A toaster's lever runs 65 mm down a fixed 5 mm rod, and this part joins the handle to it. Positions are with the lever up, from the centre of the footprint at worktop level: x to the rear, y across, z up. The rod is at x = -89.5, y = 9.5. The handle slides on from the front at y = 0. Its socket takes a 1.5 x 9 mm tongue between z = 141 and 150, 13 mm deep from x = -103, and above it a sprung finger at z = 155 has a 0.9 mm barb at x = -92.5. The handle's outer edge is at x = -126, where someone may lean with 50 N; a slot guides its stem against turning. Behind, a plate with its face at x = -81.5 has holes of 1.7 x 6.2 mm at y = 0, z = 119 and 170. The slider must push down a bread carriage's ear on the same rod, top at z = 180, and stay below z = 182.

The hand pushes up to 36.5 mm in front of the rod, so the danger is binding. Two ears, 71.5 mm apart over their outer faces, keep the side forces low: with friction of 0.2, about a fifth of the push is lost, and the lever still slides. Their 5.4 mm holes leave 0.2 mm all round. The upper ear's underside lies on the carriage's ear and pushes it.

The body is 1.52 mm galvanised steel standing on edge, so the arm bends across its 9 mm height. Under 50 N its root sees 50 x 36.5 / 20.5 = 89 MPa. Notches above and below the arm make room for the handle's socket, and a small recess in the roof of the upper one catches the barb.

Two 6 mm tenons are riveted into the plate. The part comes from a progressive die and is tumbled, so that the ears run smoothly.

CAD program (CadQuery, mm):

```python
"""Slider. Two ears run on the rod, the arm takes the handle, and two tenons are riveted into the latch plate."""

import math

import cadquery as cq

HEIGHT = 189
T = 0.46
THICK = 1.52
PLAY = 0.2
GAP = 0.3
ROOF = HEIGHT - 2 * T
SINK = 2.6
LATCH_X = -80
FACE_X = LATCH_X - THICK
ROD_D = 5
ROD_X = -89.5
ROD_Y = 9.5
EAR_W = 11
BUFFER = 4
EAR_Z = (110, ROOF - SINK - BUFFER)
TENON_Z = (119, 170)
TENON_W = 6
ARM_X = -103
ARM_Z = 141
ARM_H = 9
SOCKET = 13
SNAP_Z = 155
BARB_X = -92.5


def span(x0, x1, z0, z1, t, r=0):
    """A plate between limits, t thick about the XZ plane, with its corners rounded to r."""
    plate = (
        cq.Workplane("XZ")
        .center((x0 + x1) / 2, (z0 + z1) / 2)
        .rect(x1 - x0, z1 - z0)
        .extrude(t / 2, both=True)
    )
    return plate.edges("|Y").fillet(r) if r else plate


def ear(z, way, t):
    """A bend and the leg after it. It starts at the plate's end at z and runs up (way 1) or down (way -1)."""
    bend_y, end_y = 1.5 * t, ROD_Y + EAR_W / 2
    c = math.sqrt(0.5)
    return (
        cq.Workplane("YZ", origin=(ROD_X, 0, 0))
        .moveTo(t / 2, z)
        .threePointArc((bend_y - c * t, z + way * c * t), (bend_y, z + way * t))
        .lineTo(end_y, z + way * t)
        .lineTo(end_y, z + way * 2 * t)
        .lineTo(bend_y, z + way * 2 * t)
        .threePointArc((bend_y - c * 2 * t, z + way * c * 2 * t), (-t / 2, z))
        .close()
        .extrude(EAR_W / 2, both=True)
    )


def tenon(x, z, t, width, riveted):
    """A tenon from x through the latch plate: with its riveted head, or with the tail that makes the head."""
    far, head = x + THICK, 0.7
    tail = 0 if riveted else head * (t + 1) * (width + 1) / (t * width)
    body = cq.Workplane(origin=(x, 0, z)).box(THICK + tail, t, width, centered=(False, True, True))
    if riveted:
        body = body.union(
            cq.Workplane(origin=(far, 0, z)).box(head, t + 1, width + 1, centered=(False, True, True))
        )
    return body


riveted = True

t, front, root = THICK, ROD_X - EAR_W / 2, ARM_X + SOCKET + 0.5
low, high = EAR_Z[0] + 2 * t, EAR_Z[1] - 2 * t

result = (
    span(front, FACE_X, low, high, t)
    .union(span(ARM_X, root, ARM_Z, ARM_Z + ARM_H, t, 2))
    .cut(span(front - 2, root, ARM_Z - 4, ARM_Z, t, 1))
    .cut(span(front - 2, root, ARM_Z + ARM_H, SNAP_Z + GAP, t, 1))
    .cut(span(BARB_X, root, SNAP_Z - 3, SNAP_Z + 2.4, t, 1.4))  # for the handle's barb
    .union(ear(low, -1, t))
    .union(ear(high, 1, t))
    .cut(cq.Workplane(origin=(ROD_X, ROD_Y, EAR_Z[0])).circle(ROD_D / 2 + PLAY).extrude(HEIGHT))
)
for z in TENON_Z:
    result = result.union(tenon(FACE_X, z, t, TENON_W, riveted))
```
